The cross rod of a camera cradle carries a folding camera plate and slides fore and aft. Positions are measured along it from the plate's inner edge.
- Plate: 35 mm wide, with a 14 mm bore split for clamping. It folds about 93° round this part and must stop when level.
- The stop is an M4 cap screw, head 7 mm across, 16.5 mm from the datum, pointing level toward the camera.
- Clamp: a hole of 12.06 x 13.06 mm, 13.06 upright, with 2.7 mm corner radii, 22 mm long. It may come right up against the plate.
- Travel: at least 50 mm, and the rod must not slip out of the clamp.
- Load: 59 N, 93 mm from the rod's axis and up to 75 mm from the clamp. The plate must also hold when the head is tilted past 90°.
- Settings should be repeatable; 800 a year.

Two sections meet in one piece of 6061-T6. The sliding part, 85.5 mm long, is milled to 12 x 13 mm with 3 mm corners, so it bears on its flats and cannot turn in the clamp. Bending there is 59 x 0.075 = 4.4 N m, about 15 MPa.

The plate's seat is 35 mm long, turned to 13.96 mm and then given four flats, 12 and 10 mm apart. Four arcs remain, on which the plate's jaws wedge when it is level, to hold it when the head tips over.

The side flats are 7.1 mm wide, so the stop screw's 7 mm head sits wholly on one. The camera's 5.5 N m presses on that head about 8 mm from the axis, with 690 N.

A small M2.5 thread, 4 mm from the far end, takes a screw that keeps the rod in its clamp. This leaves 57 mm of travel. Ten grooves, 5.7 mm apart, serve as a scale.

The part in CadQuery (millimetres):

```python
"""Rod. y runs along it toward the plate, whose inner edge, the datum, lies at y = 3.5; x points toward the camera and, in use, z points down."""

import cadquery as cq

PITCH = {2: 0.4, 2.5: 0.45, 3: 0.5, 4: 0.7, 6.35: 1.27}
CORE = {2: 1.6, 2.5: 2.05, 3: 2.5, 4: 3.3, 6.35: 5.1}
RUN_OUT = 1.6  # pitches drilled past a blind thread
SECTION = (12, 13)
SECTION_R = 3
BAR_END = 1
TICK_PITCH = 5.7
TICK_L = 4
TICK_DEEP = 0.25
ROD_Y = (-82, 3.5)
ROD_SEAT_D, ROD_SEAT_FLATS, ROD_SEAT_PLAY = 14, 10, 0.04  # with the plate level its jaws wedge on the four arcs between the flats
ROD_TICKS = 10
ROD_STOP_Y, ROD_STOP_THREAD = -78, 6
PLATE_W = 35
STOP_SLOT_Y = -1
PLATE_Y = ROD_Y[1] + PLATE_W / 2


def tapped(d, depth):
    """The cutter for a blind thread, its mouth at the origin and its tip toward +z."""
    drill = depth + RUN_OUT * PITCH[d]
    return (
        cq.Workplane("XZ")
        .polyline([
            (0, 0),
            (d / 2, 0),
            (d / 2, depth),
            (CORE[d] / 2, depth),
            (CORE[d] / 2, drill),
            (0, drill + 0.3 * CORE[d]),
        ])
        .close()
        .revolve(360, (0, 0), (0, 1))
    )


def tick_places(start, count):
    return [start + k * TICK_PITCH for k in range(count)]


def ticks(body, z, places):
    """Vee grooves across the flat that looks down at height z."""
    for y in places:
        groove = (
            cq.Workplane("YZ", origin=(0, y, z))
            .polyline([(-TICK_DEEP, 0), (TICK_DEEP, 0), (0, TICK_DEEP)])
            .close()
            .extrude(TICK_L / 2, both=True)
        )
        body = body.cut(groove)
        for x in (-TICK_L / 2, TICK_L / 2):
            groove_end = (
                cq.Workplane("YZ", origin=(x, y, z))
                .polyline([(0, 0), (TICK_DEEP, 0), (0, TICK_DEEP)])
                .close()
                .revolve(360, (0, 0), (0, 1))
            )
            body = body.cut(groove_end)
    return body


ROD_STOP_AT = PLATE_Y + STOP_SLOT_Y

datum = cq.Workplane("XZ", origin=(0, ROD_Y[1], 0))

bar = (
    datum.rect(*SECTION)
    .extrude(ROD_Y[1] - ROD_Y[0])
    .edges("|Y")
    .fillet(SECTION_R)
    .faces("<Y")
    .chamfer(BAR_END)
)

seat = (
    datum.circle((ROD_SEAT_D - ROD_SEAT_PLAY) / 2)
    .extrude(-PLATE_W)
    .faces(">Y")
    .chamfer(BAR_END)
    .intersect(datum.rect(SECTION[0], ROD_SEAT_FLATS).extrude(-PLATE_W))
)

rod = bar.union(seat)
rod = ticks(rod, -SECTION[1] / 2, tick_places(ROD_STOP_Y + TICK_PITCH, ROD_TICKS))
rod = rod.cut(
    cq.Workplane("YZ", origin=(0, ROD_STOP_AT, 0)).circle(4 / 2).extrude(SECTION[0], both=True)
)
rod = rod.cut(tapped(2.5, ROD_STOP_THREAD).translate((0, ROD_STOP_Y, -SECTION[1] / 2)))

result = rod
```
